Between the body of a drain robot and the battery pan under it runs a flat joint, 140 x 288 mm, that must keep sewage out and hold a 0.3 bar vacuum test; 40 a year are needed. From the centre, with Y lengthwise, the body's room is open to X ±66 and Y ±130, narrowed to X ±56.5 by bosses at Y -95, -15 and 75, and the pan has end bays open to X ±35 and Y ±138. M4 screws pass at X ±64.5 through the bosses and at (±42, ±137), and the pan is taken off whenever the battery or boards are serviced.

The joint is flat and all in one plane, so a sheet gasket does, without a groove in either part. Nitrile stands sewage and oil. Laser cutting follows the bosses without a tool.

The screws are up to 90 mm apart, and both parts are long and milled. I therefore take 1 mm sheet, which evens out more than a thinner one. Drawn down to 0.8 mm it is squeezed by a fifth.

The outline is that of the body, and the openings follow the room and the bays. This leaves a band 4 mm wide along the sides and 6 mm at the ends. At the bosses it widens, so that rubber lies all round each screw: 3.2 mm outside the hole and nearly 6 mm inside.

The ten holes are 4.5 mm, clear of the M4 screws, so the gasket drops into place with the pan.

The model, in build123d:

```python
"""Pan gasket."""

import math
from collections import namedtuple
from build123d import *

BODY_HALF = 70
BODY_END = 144
BODY_WALL = 4
BODY_ROOM_END = 130
PAN_GASKET = 1
PAN_SIDE_X, PAN_SIDE_YS, PAN_END_SCREW = 64.5, (-95, -15, 75), (42, 137)
PAN_SCREWS = [(s * PAN_SIDE_X, y) for s in (-1, 1) for y in PAN_SIDE_YS] + [(s * PAN_END_SCREW[0], e * PAN_END_SCREW[1]) for s in (-1, 1) for e in (-1, 1)]
X, Y, Z = Vector(1, 0, 0), Vector(0, 1, 0), Vector(0, 0, 1)
CLEARANCE = {2: 2.4, 2.5: 2.9, 3: 3.4, 4: 4.5, 5: 5.5, 6: 6.6}
CUT = Mode.SUBTRACT
Bore = namedtuple("Bore", "kind at way d depth lead pitch thread")
hole_table = []  # the holes of the piece that is being built


def at(x=0.0, y=0.0, z=0.0, way=Z, turn=0.0):
    """A place whose own Z points along way."""
    return Plane((x, y, z), x_dir=Y if abs(way.X) > 0.5 else X, z_dir=way).location * Rot(0, 0, turn)


def rect(x0, x1, y0, y1, r=0):
    return [(x0, y0, r), (x1, y0, r), (x1, y1, r), (x0, y1, r)]


def centred(w, h, r=0):
    return rect(-w / 2, w / 2, -h / 2, h / 2, r)


def symmetric(half):
    """A whole outline from its right half."""
    return list(half) + [(-p[0], *p[1:]) for p in reversed(half) if p[0]]


def rounded(points):
    """The face inside corners (u, v) or (u, v, radius)."""
    edges, ends = [], []
    for before, p, after in zip([points[-1], *points], points, [*points[1:], points[0]]):
        corner, r = Vector(*p[:2]), p[2] if len(p) > 2 else 0
        a, b = ((Vector(*q[:2]) - corner).normalized() for q in (before, after))
        half = math.radians(a.get_angle(b)) / 2
        ends.append((corner + a * (r / math.tan(half)), corner + b * (r / math.tan(half))))
        if r:
            edges.append(Edge.make_three_point_arc(ends[-1][0], corner + (a + b).normalized() * (r / math.sin(half) - r), ends[-1][1]))
    edges += [Edge.make_line(p[1], q[0]) for p, q in zip(ends, [*ends[1:], ends[0]]) if (p[1] - q[0]).length > 1e-6]
    return Face(Wire(edges))


def prism(axis, points, start, end, mode=Mode.ADD):
    """Extrudes an outline along X (y, z), Y (x, z) or Z (x, y)."""
    plane, way = {"X": (Plane.YZ.offset(start), X), "Y": (Plane.XZ.offset(-start), Y), "Z": (Plane.XY.offset(start), Z)}[axis]
    with BuildSketch(plane) as sketch:
        add(points if isinstance(points, Face) else rounded(points))
    extrude(sketch.sketch, amount=abs(end - start), dir=way if end > start else -way, mode=mode)


def turned(profile, places=(Location(),), mode=Mode.ADD):
    """Revolves a profile (r, z) about the Z of each place."""
    solid = Solid.revolve(Plane.XZ * rounded(profile), 360, Axis.Z)
    add([solid.moved(place) for place in places], mode=mode)


def hole(places, d, depth, kind="drill", lead=0.0, pitch=0.0, thread=0.0):
    """Holes that go in against the Z of each place; lead is the chamfer at the mouth."""
    r, core = d / 2, (d - pitch) / 2
    mouth = [(0, 0), (r + lead, 0), *([(r, -lead)] if lead else [])]
    foot = [(r, -thread), (core, -thread), (core, -depth)] if 0 < thread < depth else [(r, -depth)]
    turned([*mouth, *foot, (0, -depth)], places, CUT)
    hole_table.extend(Bore(kind, p.position, Plane(p).z_dir, d, depth, lead, pitch, thread or depth) for p in places)


def body_room(end=BODY_ROOM_END):
    """Inside the walls, round the bosses of the pan's screws."""
    x = BODY_HALF - BODY_WALL
    bosses = [p for y in PAN_SIDE_YS for p in ((x, y - 15, 10.5), (x - 9.5, y - 7, 3), (x - 9.5, y + 7, 3), (x, y + 15, 10.5))]
    front = [(x, -end, 10.5), *bosses] if end == BODY_ROOM_END else [(x - 9.5, -end, 10.5), *bosses[2:]]
    return symmetric([*front, (x, end, 10.5)])


PAN_BAYS = centred(70, 2 * BODY_END - 12, 10.5)  # hollows both end walls between their screws

with BuildPart() as gasket:
    prism("Z", centred(2 * BODY_HALF, 2 * BODY_END, 1), 0, PAN_GASKET)
    for room in (body_room(), PAN_BAYS):
        prism("Z", room, 0, PAN_GASKET, CUT)
    hole([at(x, y, PAN_GASKET) for x, y in PAN_SCREWS], CLEARANCE[4], PAN_GASKET)

result = gasket.part
```
